We need 1,200 coolant pipes a year that lead from a chiller's cold plates down to hoses near the floor. Zero is the floor of the plate's socket, 10.2 mm wide and 7 mm deep, with x out along its axis, y to the rear and z up. A foam seal grips the pipe at x 9 to 18. A dividing wall stands at x 27 to 29 and is pushed on sideways over the finished pipe. Its 17 mm slot runs straight from y 0, z 0 to y 27.4, z -47.5, then level to y 64. The hose lies at x 50, z -47.5 and points to the rear. An 11 mm barb with a 7.8 mm spigot ends the pipe at y 58, and the hose covers its last 14 mm. The coolant is water with glycol at 3 L/min, tested at 1.5 bar. Copper is excluded.

The wall has to pass over the pipe, so seen along x the pipe must stay inside the slot. That gives two bends: 90° out of the socket's axis into a slope of 60°, then 60° back to level. Their planes are square to each other. The 11 mm barb passes the 17 mm slot with 3 mm each side.

Both bends have a 20 mm radius, twice the tube's diameter, so one bending tool makes them. Between them 23 mm stays straight for the tool to grip.

The first straight is 30 mm and ends just beyond the wall, so the seal closes on round tube. The last is 19 mm, of which the hose covers 14 mm.

The material is 10 x 1 mm tube in 6063 aluminium, brazed to plate and barb and then aged to T6. One continuous piece leaves no joint on the way down that could leak.

The part in CadQuery (millimetres):

```python
"""Drop tube."""

from math import radians, tan
import cadquery as cq

T = 2
SIDE = 220
TOP = 131
DIVIDER_X = 40
BASE_W = SIDE - T + DIVIDER_X
STACK_X = DIVIDER_X - BASE_W / 2
STACK_Z = TOP / 2
FLAT_L = 182
HEADER_H = 24
SOCKET = 6
TUBE_D, TUBE_WALL, TUBE_IN, ELBOW_R, ELBOW_TAIL, DROP_ANGLE = 10, 1, 7, 20, 19, 60
LANE_X, LOW_Z = 63, 18  # the hoses run along the divider, with room for their foam
DROP = STACK_Z - LOW_Z
HEADER_X = FLAT_L / 2 - SOCKET
ELBOW_X = HEADER_X + HEADER_H - TUBE_IN
ELBOW_REACH = LANE_X - STACK_X - ELBOW_X
DROP_KNEE = DROP / tan(radians(DROP_ANGLE))
DROP_END = DROP_KNEE + ELBOW_R * tan(radians(DROP_ANGLE / 2)) + ELBOW_TAIL
DROP_PATH = [(0, 0), (DROP_KNEE, -DROP), (DROP_END, -DROP)]

points = [cq.Vector(0, 0, 0), *[cq.Vector(ELBOW_REACH, *p) for p in DROP_PATH]]
path = cq.Wire.makePolygon(points).fillet(ELBOW_R)

result = (
    cq.Workplane("YZ")
    .circle(TUBE_D / 2)
    .circle(TUBE_D / 2 - TUBE_WALL)
    .sweep(path)
)
```
